A controller must know when an index table is locked. Your part sits on the end of the cam shaft and covers an inductive sensor at the right time.

Datum: shaft axis and shaft end. The shaft is Ø14, turning at 50 rpm, and has a flat 6 mm from the axis over its last 9 mm. In mid-dwell the flat faces directly away from the sensor. The sensor's face is 8 mm wide, 20.7 mm from the axis, and centred 4.5 mm in from the shaft's end. It is surely on when steel is within 1.6 mm and surely off beyond 2.8 mm. The dial is locked for 60° either side of mid-dwell; the signal must never reach outside that, and should last at least 75°.

A bracket stands 12 mm in from the shaft's end, and its arm passes 23.0 mm from the axis. No load but its own; open to dust and oil mist. 200 a year.

The sensor sees steel before the flag stands squarely in front of it, so the flag must be shorter than the dwell. At 78° long and 19.5 mm radius it passes with a 1.2 mm gap. Its ends stay within 2.8 mm of the 8 mm face for about 18° more on each side, so the signal lasts about 114° at most, inside the 120° allowed.

Steep flats take the rest of the outline back. Its outermost corner lies 16.0 mm from the axis and passes the sensor at 4.7 mm, well in the off range.

The part is 10 mm thick. That covers the sensor's full width and leaves 2 mm to the bracket. An M5 thread opposite the flag takes a set screw onto the shaft's flat, which also sets the angle.

The sensor needs steel. I mill the outline from C45 flat bar, ream the Ø14 bore and blacken it.

The model, in OpenSCAD:

```openscad
// Switching cam.

$fn = 96;

FINE_EDGE = 0.3;
DRIVE_D = 14;
FLAG_T = 10;
FLAG_R = 19.5;
FLAG_ANGLE = 78;  // the sensor's face widens the signal to 114 degrees at most, which lies inside the dwell
FLAG_BACK = 15;
FLAG_CORNERS = [[4, 15], [FLAG_BACK, 5.5]];
SET_SCREW_D = 5;

ARC_STEPS = 39;
eps = 0.01;

function polar(r, angle) = [r * cos(angle), r * sin(angle)];

// The round flag points to -x; steep flats take the rest of the rim back from the sensor.
module flag_outline() {
    polygon([
        for (i = [0:ARC_STEPS]) polar(FLAG_R, 180 - FLAG_ANGLE / 2 + FLAG_ANGLE * i / ARC_STEPS),
        for (p = FLAG_CORNERS) [p[0], -p[1]],
        for (i = [len(FLAG_CORNERS) - 1:-1:0]) FLAG_CORNERS[i]
    ]);
}

// The flag with both rims chamfered.
module flag() {
    hull() {
        translate([0, 0, FINE_EDGE])
            linear_extrude(FLAG_T - 2 * FINE_EDGE)
                flag_outline();
        linear_extrude(FLAG_T)
            offset(delta = -FINE_EDGE)
                flag_outline();
    }
}

// The bore for the drive shaft, with a chamfer at each mouth.
module drive_bore() {
    r = DRIVE_D / 2;
    mouth = r + FINE_EDGE + eps;
    rotate_extrude()
        polygon([
            [0, -eps],
            [mouth, -eps],
            [r, FINE_EDGE],
            [r, FLAG_T - FINE_EDGE],
            [mouth, FLAG_T + eps],
            [0, FLAG_T + eps]
        ]);
}

difference() {
    flag();
    drive_bore();
    translate([0, 0, FLAG_T / 2])
        rotate([0, 90, 0])
            cylinder(h = FLAG_R, d = SET_SCREW_D);  // tapped
}
```
